A 9 g class servo has to be held beside the top of a post, output upward, so that a class can watch it work. The post offers three M4 threads at 8 mm pitch; put the datum on their line, with the screws in the outer two, at (0, -4) and (0, 12). The middle of the servo's case belongs at (-24, 0), its length along y. The case is 22.8 by 12.2 mm, and its ears, which go below the mount, have M2 screws 27.8 mm apart. The servo can stall at 0.18 N m about its vertical output, and it carries only a few grams. Annual quantity is 5,000, for a low-priced kit.

The class should see the servo, and every interface lies in one plane, so this is a flat plate of clear acrylic, 3 mm thick, cut by laser without tooling.

It measures 36.5 by 33 mm. A window of 23.3 by 12.7 mm lets the case through with 0.25 mm of play on each side. Two 2.2 mm holes take the ear screws, with 1.5 mm of plate outside them and 1.15 mm towards the window. That is thin but lightly loaded: a stall puts 0.18/0.0278 = 6.5 N on each.

Four 4.2 mm holes at 8 mm pitch stand on the post's line; two are used. Four short slots lie between them and the window.

A stall pushes each post screw sideways with 0.18/0.016 = 11 N. Acrylic allows only finger tightness, 0.1 N m, or about 125 N of clamping. At a friction of 0.2 that holds 25 N, so the plate doesn't shift.

CAD program (FreeCAD, mm):

```python
"""Servo plate."""

import FreeCAD as App
import Part
from FreeCAD import Vector

GRID = 8
HOLE = 4.2  # passes an M4 screw
M2_HOLE = 2.2
PLATE_T, PLATE_R = 3, 1.5
PLATE_ROWS = 4
PLATE_LEFT = 32.5  # from the column's holes to the free edge
PLATE_DEEP = 33
PLATE_SLOT_X, PLATE_SLOT = -10, 8
SERVO_X = -3 * GRID  # from the column's holes to the servo's axis
WINDOW_PLAY = 0.5
SERVO_L, SERVO_W = 22.8, 12.2
SERVO_PITCH = 27.8


def slot(x, y):
    r = HOLE / 2
    h = PLATE_SLOT / 2 - r
    edges = [
        Part.LineSegment(Vector(x - h, y - r, 0), Vector(x + h, y - r, 0)).toShape(),
        Part.Arc(Vector(x + h, y - r, 0), Vector(x + h + r, y, 0), Vector(x + h, y + r, 0)).toShape(),
        Part.LineSegment(Vector(x + h, y + r, 0), Vector(x - h, y + r, 0)).toShape(),
        Part.Arc(Vector(x - h, y + r, 0), Vector(x - h - r, y, 0), Vector(x - h, y - r, 0)).toShape(),
    ]
    return Part.Face(Part.Wire(edges)).extrude(Vector(0, 0, PLATE_T))


plate = Part.makeBox(PLATE_LEFT + GRID / 2, PLATE_DEEP, PLATE_T, Vector(-PLATE_LEFT, -PLATE_DEEP / 2, 0))
corners = [e for e in plate.Edges if e.BoundBox.ZLength > PLATE_T / 2]
plate = plate.makeFillet(PLATE_R, corners)

cuts = []
for i in range(PLATE_ROWS):
    y = (i - (PLATE_ROWS - 1) / 2) * GRID
    cuts.append(Part.makeCylinder(HOLE / 2, PLATE_T, Vector(0, y, 0)))
    cuts.append(slot(PLATE_SLOT_X, y))

window_w, window_l = SERVO_W + WINDOW_PLAY, SERVO_L + WINDOW_PLAY
cuts.append(Part.makeBox(window_w, window_l, PLATE_T, Vector(SERVO_X - window_w / 2, -window_l / 2, 0)))
for y in (-SERVO_PITCH / 2, SERVO_PITCH / 2):
    cuts.append(Part.makeCylinder(M2_HOLE / 2, PLATE_T, Vector(SERVO_X, y, 0)))

result = plate.cut(cuts)
Part.show(result)
```
